Each strapping tool needs two of these, one in the hand lever to push a ratchet wheel and one in the body to hold it, which makes 40,000 a year. The pawl swings on a hardened 5 mm pin 34.5 mm from the wheel's axis, in a slot that at the pin is 7.4 mm wide in the lever and 7.1 mm wide in the body. The wheel is 6.5 mm wide and has 36 teeth with radial faces between radii of 17 and 18.4 mm; the load along the pawl reaches 2.4 kN, and a 6 mm wide leaf spring presses it lightly toward the teeth.

The important choice is the length. At 24 mm from pin to nose, the push of a radial tooth face passes about 9 mm to the wheel's side of the pin, so load draws the nose into the tooth; the spring only has to bring it there.

The body is 6.5 mm wide, as wide as the wheel. Round the pin it has a 5 mm radius and a 5.2 mm hole, where 2.4 kN bears with 74 MPa. From there it tapers to a nose with 0.3 mm rounded corners, and the underside is hollowed to clear the next tooth.

It has a constant section and is the same from both sides, so one part serves both places. Pressed and sintered steel, hardened to 52 HRC, gives the outline without machining.

The part in OpenSCAD (millimetres):

```openscad
// Pawl.

$fn = 96;

PAWL_PIN_D = 5;
ROOT_R = 17;
RATCHET_W = 6.5;
PAWL_L = 24;
PAWL_R = 5;
PAWL_CIRCLE = 34.5;

function polar(r, angle, about = [0, 0]) = [about.x + r * cos(angle), about.y + r * sin(angle)];

// The angle between the sides a and b of a triangle.
function opposite(a, b, c) = acos((a * a + b * b - c * c) / (2 * a * b));

// The direction from the centre of wheel a to the point where the belt leaves it for wheel b.
function side(a, b) =
    atan2(b.y - a.y, b.x - a.x) - acos((a[2] - b[2]) / norm([b.x - a.x, b.y - a.y]));

function positive_angle(angle) = (angle % 360 + 360) % 360;

// The outline of a belt that runs anticlockwise round [x, y, r]: r = 0 is a corner, r < 0 a hollow.
function belt(wheels) = [
    for (i = [0 : len(wheels) - 1])
        let (
            count = len(wheels),
            wheel = wheels[i],
            r = wheel[2],
            start = side(wheels[(i + count - 1) % count], wheel),
            end = side(wheel, wheels[(i + 1) % count]),
            turn = r == 0 ? 0 : r > 0 ? positive_angle(end - start) : -positive_angle(start - end),
            steps = ceil(abs(turn) * $fn / 360)
        )
        for (k = [0 : steps])
            polar(r, start + turn * k / max(steps, 1), wheel)
];

nose = opposite(PAWL_L, ROOT_R, PAWL_CIRCLE);
nose_end = polar(3.4, -nose, [PAWL_L, 0]);

// The underside, toward the wheel, faces +Y here and is hollowed over the next tooth
module pawl() {
    linear_extrude(RATCHET_W, center = true)
        difference() {
            offset(r = 0.3)
                offset(delta = -0.3)
                    polygon(belt([
                        [0, 0, PAWL_R],
                        [nose_end.x, nose_end.y, 0],
                        [PAWL_L, 0, 0],
                        [PAWL_L - 3.2, 4.9, -5]
                    ]));
            circle(d = PAWL_PIN_D + 0.2);
        }
}

pawl();
```
